- Part: the nose skin of a warehouse vehicle's tower. Datum: centre line x, nose face y, floor z, in mm.
- Side panels, outer faces at x ±360, begin at y 94.6; their upper front corners are at z 656.
- A guard wraps the nose, whose corners must run at 45° from (±282, 0) to (±360, 78).
- The guard's four M10 screws pass through at x ±100 and ±200, z 99, into the frame behind. Skin and frame may differ by 1.5.
- A lid's skirt, from z 622 up, stands inside the top edge.
- A light band at z 246 must show ahead and round both corners.
- A speaker sits behind (0, 404). A scanner's leads pass at (0, 165) through a grommet for a 20 hole.
- The floor may rise 20 under the nose.
- It carries no load but knocks that get past the guard. Hands touch its free edges. 100 a year.

A skin that carries no load can be thin: 1.5 mm DC01, which rolls well and takes powder. It is laser cut flat, bent at four creases of 40 mm radius and welded to the side panels. The outer two creases run right up to those seams, and rolls leave the ends of a sheet flat, so the blank is cut 50 mm longer at each end and trimmed to the seams after bending.

- The lower edge is at z 35, clear of a floor that rises 20 mm.
- The top edge is at z 638 in front, 16 mm above the foot of the lid's skirt, and climbs at 12° to meet the side panels.
- The light slot is 15 mm high in the middle and 39 mm toward the corners, and runs 88 mm round each. So long a slot would let the sheet kink in the rolls. The laser leaves a web across it, which is milled out afterwards.
- Sound leaves through 78 holes of 5 mm.
- The guard's screws pass through 14 mm holes, which give M10 2 mm each way.
- Free edges are ground, since hands meet them.

The part in CadQuery (millimetres):

```python
"""Front panel."""

import math
import cadquery as cq

HALF = 360
TOWER = 412
SKIRT = 35
CHAMFER = 78
CREASE_R = 40
TOWER_R = 25
SKIN = 1.5
SEAM_FRONT, SEAM_REAR, SEAM_START = 638, 718, 12  # the shell's top edge climbs toward the rear
GRILLE_Z, GRILLE_PITCH, GRILLE_HOLE, GRILLE_ROWS = 404, 10, 5, (11, 13, 15, 15, 13, 11)
STRIP_Z, STRIP_THIN, STRIP_WIDE, STRIP_NECK, STRIP_SHOULDER, STRIP_WRAP = 246, 15, 39, 170, 192, 88
TOP = 800
BUMPER_SCREW_X, BUMPER_SCREW_Z = (-200, -100, 100, 200), 99
SCANNER_WAY_Z = 165
GROMMET_HOLE = 20
ROOT2 = math.sqrt(2)
NOSE = HALF - CHAMFER  # half width of the flat front
CREASE_END = CHAMFER + CREASE_R * math.tan(math.radians(22.5))
SIDES = (-1, 1)


def nose_corners(inset, rear):
    half, front = HALF - inset, NOSE - inset * (ROOT2 - 1)
    side = inset + half - front
    return [(-front, inset), (front, inset), (half, side), (half, rear), (-half, rear), (-half, side)]


def nose_block(inset, low, high, rear=TOWER):
    """The tower drawn in by inset, from low to high, with its four creases rounded."""
    return (
        cq.Workplane("XY", origin=(0, 0, low))
        .polyline(nose_corners(inset, rear))
        .close()
        .extrude(high - low)
        .edges("|Z and (not >Y)")
        .fillet(CREASE_R - inset)
    )


def nose_wall(outer, inner, low, high):
    """A wall round the nose between two insets, as far as the end of the side creases."""
    front = cq.Workplane("XY", origin=(0, CREASE_END, low - 1)).rect(2 * HALF + 20, 2 * CREASE_END).extrude(high - low + 2)
    return (
        nose_block(outer, low, high)
        .cut(nose_block(inner, low, high, TOWER + 1))
        .intersect(front.translate((0, -CREASE_END, 0)))
    )


def chamfer_plane(side, inset=0):
    """On a nose chamfer at the light strip's height: x runs rearward from the front corner."""
    out = cq.Vector(side, -1, 0).normalized()
    return cq.Plane(cq.Vector(side * NOSE, 0, STRIP_Z) - out * inset, xDir=(side, 1, 0), normal=out)


def strip_form(grow):
    """The light strip's outline, square to the skin all round the nose."""
    thin, wide, neck, shoulder = STRIP_THIN / 2 + grow, STRIP_WIDE / 2 + grow, STRIP_NECK - grow / 4, STRIP_SHOULDER - grow / 4
    upper = [(NOSE + 10, wide), (shoulder, wide), (neck, thin), (-neck, thin), (-shoulder, wide), (-NOSE - 10, wide)]
    form = (
        cq.Workplane("XZ", origin=(0, 0, STRIP_Z))
        .polyline(upper + [(-x, -y) for x, y in upper])
        .close()
        .extrude(25, both=True)
        .edges("|Y and (not <X) and (not >X)")
        .fillet(14)
    )
    for side in SIDES:
        form = form.union(
            cq.Workplane(chamfer_plane(side))
            .center(STRIP_WRAP / 2 - 10, 0)
            .slot2D(STRIP_WRAP + 20 + 2 * grow, 2 * wide)
            .extrude(15, both=True)
        )
    return form


def seam_z(y):
    return SEAM_FRONT + (SEAM_REAR - SEAM_FRONT) * (y - SEAM_START) / (TOWER - TOWER_R - SEAM_START)


wall, slot = nose_wall(0, SKIN, SKIRT, SEAM_REAR), strip_form(0)

above_seam = (
    cq.Workplane("YZ")
    .polyline([(-1, SEAM_FRONT), (SEAM_START, SEAM_FRONT), (TOWER, seam_z(TOWER)), (TOWER, TOP), (-1, TOP)])
    .close()
    .extrude(HALF + 1, both=True)
)

grille = [
    ((i - (count - 1) / 2) * GRILLE_PITCH, GRILLE_Z + (row - 2.5) * GRILLE_PITCH)
    for row, count in enumerate(GRILLE_ROWS)
    for i in range(count)
]
bumper_screws = [(x, BUMPER_SCREW_Z) for x in BUMPER_SCREW_X]

result = (
    wall.cut(above_seam)
    .cut(slot)
    .cut(cq.Workplane("XZ").pushPoints(grille).circle(GRILLE_HOLE / 2).extrude(-SKIN))
    .cut(cq.Workplane("XZ").pushPoints(bumper_screws).circle(7).extrude(-SKIN))
    .cut(cq.Workplane("XZ").center(0, SCANNER_WAY_Z).circle(GROMMET_HOLE / 2).extrude(-SKIN))
)
```
